The back of a kitchen machine needs a closing panel that lets heat out. Supply and drives inside lose about 45 W while it serves.

Datum: middle of the machine's width, underside of its base; seen from the front, mm.
- Corner posts: seats recessed 1 deep, their edges at x ±160. M4 screws at (±146, z 38 and 234).
- Lid hinge brackets clamp on top of the panel with M4 screws at (±146, z 430 and 446).
- The rim's skirt hangs from z 482 to 462 and must cover the panel's upper edge.
- The mains inlet's flange, 31 × 36, comes through at (−108, 35).
- The 24 V supply, with open mains terminals and a slotted top, stands 9 inside the panel at x −38 to 121, z 2 to 32.
- The stand's top is at z −10.
- No finger may enter. Steam and wiping with wet cloths.
- 1,500 machines a year, one each.

The panel is a laser-cut sheet of brushed stainless 304. A stock punch-press tool forms its louvres, so there is no tool cost. At 1 mm the sheet fills the posts' recess and lies flush; only the louvres stand 5 mm proud. It is 319.4 mm wide, 0.3 mm short of each recess edge, and ends at z 470, 8 mm up behind the rim's skirt.

Air enters low and leaves high. There are 28 louvres round z 85 and 20 round z 390, each 32 mm long. Their ends slope, so a 4 mm mouth is 26 mm long on average, or 104 mm²: about 2,900 mm² in and 2,100 mm² out, with 305 mm of height to drive the draught. Whether that clears 45 W must be tested. A 4 mm mouth stops a finger.

Plain slots would not stop water. A wet cloth wiped over them can send drops on to the supply and its mains terminals, which lie just inside and below them. So the louvres are pressed outward and their mouths open downward: drops run off over them, outside the panel. What a cloth pushed upward leaves on a mouth's edge runs down the sheet, 9 mm clear of the supply.

The price is air. Plain slots of 32 × 4 mm, 10 mm apart, would let in about 5,500 mm². Louvres need a pitch of 16 mm, which leaves 7 rows of 4 low. High up there are 5 rows of 4, since 4 rows would let out only about 1,700 mm².

The inlet's opening is 33 × 38 mm, 1 mm clear all round. The hinge screws pass through 4.5 mm holes, and the panel is simply clamped there.

The model, in FreeCAD:

```python
"""Rear panel."""

import FreeCAD as App
import Part
from FreeCAD import Vector

BACK = Vector(0, 1, 0)
SIDES = (-1, 1)
SKIN = 1
CLEAR = {3: 3.4, 4: 4.5, 5: 5.5, 6: 6.6}
SKIRT_Z = 668
RIM_Z = 1132
REAR_Y = 272
TUCK_Z = RIM_Z + 8  # panels and posts end inside the rim's skirt
BASE_Z = 670
HINGE_X = 146
HINGE_T = 2.5
INLET_X = -108
INLET_Z = 705
LOUVRE_L = 32
LOUVRE_OUT = 5  # a 4 mm mouth and the sheet
LOUVRE_H = 12
LOUVRE_LIP = 2
LOUVRES_AT = [  # the middle of each mouth; warm air leaves by the upper group
    (x + 38 * (k - 1.5), z + 16 * (row - (rows - 1) / 2)) for x, z, rows in ((45, 755, 7), (0, 1060, 5)) for k in range(4) for row in range(rows)
]


def rounded_sheet(x, z, width, height, radius):
    """A piece of the rear sheet with rounded corners, centred on x and z."""
    sheet = Part.makeBox(width, SKIN, height, Vector(x - width / 2, REAR_Y - SKIN, z - height / 2))
    corners = [e for e in sheet.Edges if e.BoundBox.YLength > SKIN / 2]
    return sheet.makeFillet(radius, corners)


def louvres(y):
    """A wedge at each louvre, its broad side at y."""
    half = LOUVRE_L / 2
    wedge = Part.makeWedge(
        -half, 0, 0, 0, -half + LOUVRE_OUT,
        half, LOUVRE_OUT, LOUVRE_H, LOUVRE_LIP, half - LOUVRE_OUT,
    )
    return [wedge.translated(Vector(x, y, z)) for x, z in LOUVRES_AT]


def holes(places, d, depth=12):
    """A hole under each screw's head."""
    return [Part.makeCylinder(d / 2, depth + 0.5, place - Vector(0, depth, 0), BACK) for place in places]


REAR_SCREWS = [Vector(s * HINGE_X, REAR_Y, z) for s in SIDES for z in (708, 904)]
BRACKET_SCREWS = [Vector(s * HINGE_X, REAR_Y + HINGE_T, z) for s in SIDES for z in (1100, 1116)]

panel = rounded_sheet(0, (SKIRT_Z + TUCK_Z) / 2, 2 * (HINGE_X + 13.7), TUCK_Z - SKIRT_Z, 2)
panel = panel.cut(rounded_sheet(INLET_X, INLET_Z, 33, 38, 2))

# louvres, pressed outward and open below against drops
panel = panel.multiFuse(louvres(REAR_Y)).removeSplitter()
panel = panel.cut(louvres(REAR_Y - SKIN))

panel = panel.cut(holes(REAR_SCREWS + BRACKET_SCREWS, CLEAR[4])).removeSplitter()

result = panel.translated(Vector(0, 0, -BASE_Z))
Part.show(result)
```
